The power electronics of a driverless vehicle, about 3.2 kg, stand together behind a side hatch and should be wired on the bench. Positions are x, y in mm from the vehicle's centre.

- Support: two 25 mm tubes along y at x = ±165, with M6 threads at y = 70 and 230.
- M4 screws for the units, whose feet are up to 2 mm thick: three drivers at x = 59, 97 and 135, y = 76 and 218; speed monitor at 184, y = 91 and 203; fuse block at ±36, 227; relay at −20 and 36, 76; device rail at −105, y = 62 and 212.
- The drivers' leads need tying down at both ends.
- A socket spanner must pass straight down to a nut at −118, 238.
- Room: x within ±280, y up to 255; a switch pocket fills the corner beyond x = −192 and y = 228.
- Indoor use; 200 a year.

Fourteen M4 screws have to be driven from above on a bench, so the threads belong in the plate itself. At 4 mm thick it gives nearly six turns, and an M4 × 6 screw through a 2 mm foot ends flush below.

That thickness also makes folds needless. Over the 330 mm between the tubes, the whole 3.2 kg at mid-span would bend a flat plate 206 mm wide by only 0.1 mm. So it is a plain laser-cut blank in S235, drilled, tapped and zinc plated.

It runs from x = −178 to 202, past the tube on one side to take the speed monitor. Four 6.6 mm holes meet the tubes' threads. A 6 mm hole at each end of every driver takes a cable tie. A 24 mm wide slot, open at the outer edge, lets the spanner down to the nut.

CAD program (FreeCAD, mm):

```python
"""Power tray."""

import FreeCAD as App
import Part
from FreeCAD import Vector

LENGTH = 1000
CROSS_X = 165
TRAY_T = 4
TRAY_X = 178
TRAY_Y = (44, 250)
TRAY_SCREW_Y = (70, 230)
SOCKET_WAY = 24
STOP_ROD_AT = (-118, 238)
DRIVER_X = (59, 97, 135)
DRIVER_SCREW = 71
DIN_AT = (-105, 137)
DIN_SCREW = 75
MONITOR = (30, 100, 80)
MONITOR_X = 184
MONITOR_SCREW = 56
FUSE_BLOCK_Y = 227
FUSE_SCREW = 36
PRECHARGE_AT = (8, 76)
PRECHARGE_SCREW = 28
CLEAR = {3: 3.4, 4: 4.5, 5: 5.5, 6: 6.6, 8: 9, 12: 12.5}


def pair(x, y=0):
    return [(-x, y), (x, y)]


def holes(diameter, places, depth=LENGTH):
    """Round holes along z, to depth on both sides of each place."""
    return [Part.makeCylinder(diameter / 2, 2 * depth, Vector(x, y, -depth)) for x, y in places]


TIE_HOLE_D = 6
TIE_EDGE = 9
TRAY_MID = sum(TRAY_Y) / 2
TRAY_HOLES = [(x, y) for x in (-CROSS_X, CROSS_X) for y in TRAY_SCREW_Y]
DIN_TAPS = [(DIN_AT[0], DIN_AT[1] + y) for y in (-DIN_SCREW, DIN_SCREW)]
UNIT_TAPS = ([(x, TRAY_MID + y) for x in DRIVER_X for y in (-DRIVER_SCREW, DRIVER_SCREW)] + [(MONITOR_X, TRAY_MID + y) for y in (-MONITOR_SCREW, MONITOR_SCREW)]
             + pair(FUSE_SCREW, FUSE_BLOCK_Y) + [(PRECHARGE_AT[0] + x, y) for x, y in pair(PRECHARGE_SCREW, PRECHARGE_AT[1])])


def socket_way(side):
    """Lets a socket spanner down from the hatch to a stop rod's nut."""
    r = SOCKET_WAY / 2
    x, y = STOP_ROD_AT[0], side * (STOP_ROD_AT[1] + r)
    low_left, low_right = Vector(x - r, y - r, 0), Vector(x + r, y - r, 0)
    high_left, high_right = Vector(x - r, y + r, 0), Vector(x + r, y + r, 0)
    way = Part.Wire([
        Part.Arc(low_left, Vector(x, y - 2 * r, 0), low_right).toShape(),
        Part.LineSegment(low_right, high_right).toShape(),
        Part.Arc(high_right, Vector(x, y + 2 * r, 0), high_left).toShape(),
        Part.LineSegment(high_left, low_left).toShape(),
    ])
    return Part.Face(way).extrude(Vector(0, 0, TRAY_T))


near, far, end = *TRAY_Y, MONITOR_X + MONITOR[0] / 2 + 3
tray = Part.makeBox(end + TRAY_X, far - near, TRAY_T, Vector(-TRAY_X, near, 0))
tray = tray.makeFillet(5, [e for e in tray.Edges if abs(e.Length - TRAY_T) < 1e-6])
tray = tray.cut(
    holes(CLEAR[6], TRAY_HOLES)
    + holes(4, DIN_TAPS + UNIT_TAPS)
    + holes(TIE_HOLE_D, [(x, y) for x in DRIVER_X for y in (TRAY_Y[0] + TIE_EDGE, TRAY_Y[1] - TIE_EDGE)])
    + [socket_way(1)]
)

result = tray
Part.show(result)
```
